- Holds the button pocket of a robot's front shell firm, so that a blow on the emergency stop works the switch instead of bending the shell.
- Datum: robot's axis and the floor; the front is toward −y.
- Above: an aluminium plate, underside at z = 545, with M4 threads at (±45, −160).
- In front: the pocket's flat back at y = −179, with screw holes for M4 at x = ±58, z = 450. The screws come from the front; nobody can reach behind.
- Behind the pocket stick out three switches at x = −29, 0 and 29, z = 450, with nuts 22 mm across corners, and a key switch at x = 0, z = 424, nut 17 mm.
- Load: 100 N inward at z = 450.
- 1,500 a year, indoors.

The job is to carry a push 95 mm down from a plate, which a simple angle does: 3 mm steel, 134 mm wide, laser-cut, one bend, zinc plated.

At 100 N the bend sees 9.5 N m. Over that width it makes 9,500 / 201 = 47 MPa, and the lower end gives about 0.7 mm. The stop is pressed before the bracket moves noticeably.

The upright leg ends at z = 440, above the key switch and its nut. A notch 86 mm wide, open at the bottom and reaching up to z = 470, lets the three switches and their nuts pass. The front can therefore slide on and off with its buttons fitted.

Beside the notch the leg keeps 24 mm on each side, with an M4 thread in each at x = ±58. The screws need no nut behind. The short leg has two 4.5 mm holes for the plate's threads.

The model, in build123d:

```python
"""Front bracket."""

from functools import cache
from build123d import *

POCKET_Z, POCKET_Y, POCKET_WALL, POCKET_SCREW_X = 450, -181.5, 2.5, 58  # the button pocket
BUTTON_X = 29
TIER_T = 6  # the bay deck, which is the aluminium plate above: thick enough to tap
DECK_Z = 238
UPRIGHT_L = 307
BAY_DECK_Z = DECK_Z + UPRIGHT_L + TIER_T
UNDER_BAY = BAY_DECK_Z - TIER_T
FRONT_BRACKET_W, FRONT_BRACKET_T, FRONT_FEET = 134, 3, [(-45, -160), (45, -160)]  # it hangs under the bay deck and holds the button pocket


def level(z):
    return Plane.XY.offset(z)


def upright(y):
    """The plane at y in which a sketch has x and z; its normal points to -y."""
    return Plane.XZ.offset(-y)


def pair(x, y=0):
    return [(-x, y), (x, y)]


def drilled(blank, holes=(), taps=()):
    """A piece less upright holes, (diameter, places), and tapped holes."""
    with BuildPart() as piece:
        add(blank)
        with BuildSketch(level(-100)):
            for d, places in [*holes, *((d, places) for _, d, places in taps)]:
                with Locations(*places):
                    Circle(d / 2)
        extrude(amount=1100, mode=Mode.SUBTRACT)
    return piece.part


def bent(line, thickness, radius, width):
    """A bent strip along x, from the corners (y, z) of its middle line."""
    points = [Vector(p) for p in line]
    ways = [(b - a).normalized() for a, b in zip(points, points[1:])]
    normals = [Vector(-way.Y, way.X) for way in ways]
    mitres = [normals[0], *((a + b) / (1 + a.dot(b)) for a, b in zip(normals, normals[1:])), normals[-1]]
    left, right = ([p + m * side * thickness / 2 for p, m in zip(points, mitres)] for side in (1, -1))
    with BuildPart() as strip:
        with BuildSketch(Plane.YZ) as section:
            Polygon(*right, *left[::-1], align=None)
            for k in range(1, len(points) - 1):
                inside, outside = (left, right) if ways[k - 1].cross(ways[k]).Z > 0 else (right, left)
                fillet(section.vertices().sort_by_distance(inside[k])[0], radius)
                fillet(section.vertices().sort_by_distance(outside[k])[0], radius + thickness)
        extrude(amount=width / 2, both=True)
    return strip.part


FRONT_Y = POCKET_Y + POCKET_WALL  # the bracket's face
FRONT_LINE = [(FRONT_Y + FRONT_BRACKET_T / 2, POCKET_Z - 10), *((y, UNDER_BAY - FRONT_BRACKET_T / 2) for y in (FRONT_Y + FRONT_BRACKET_T / 2, -150))]


@cache
def make_front_bracket():
    with BuildPart() as bracket:
        add(bent(FRONT_LINE, FRONT_BRACKET_T, FRONT_BRACKET_T, FRONT_BRACKET_W))
        with BuildSketch(upright(FRONT_Y)):
            with Locations((0, POCKET_Z)):
                RectangleRounded(2 * BUTTON_X + 28, 40, 6)  # round the buttons
            with Locations(*pair(POCKET_SCREW_X, POCKET_Z)):
                Circle(2)
        extrude(amount=-FRONT_BRACKET_T, mode=Mode.SUBTRACT)
    return drilled(bracket.part, [(4.5, FRONT_FEET)])


result = make_front_bracket()
```
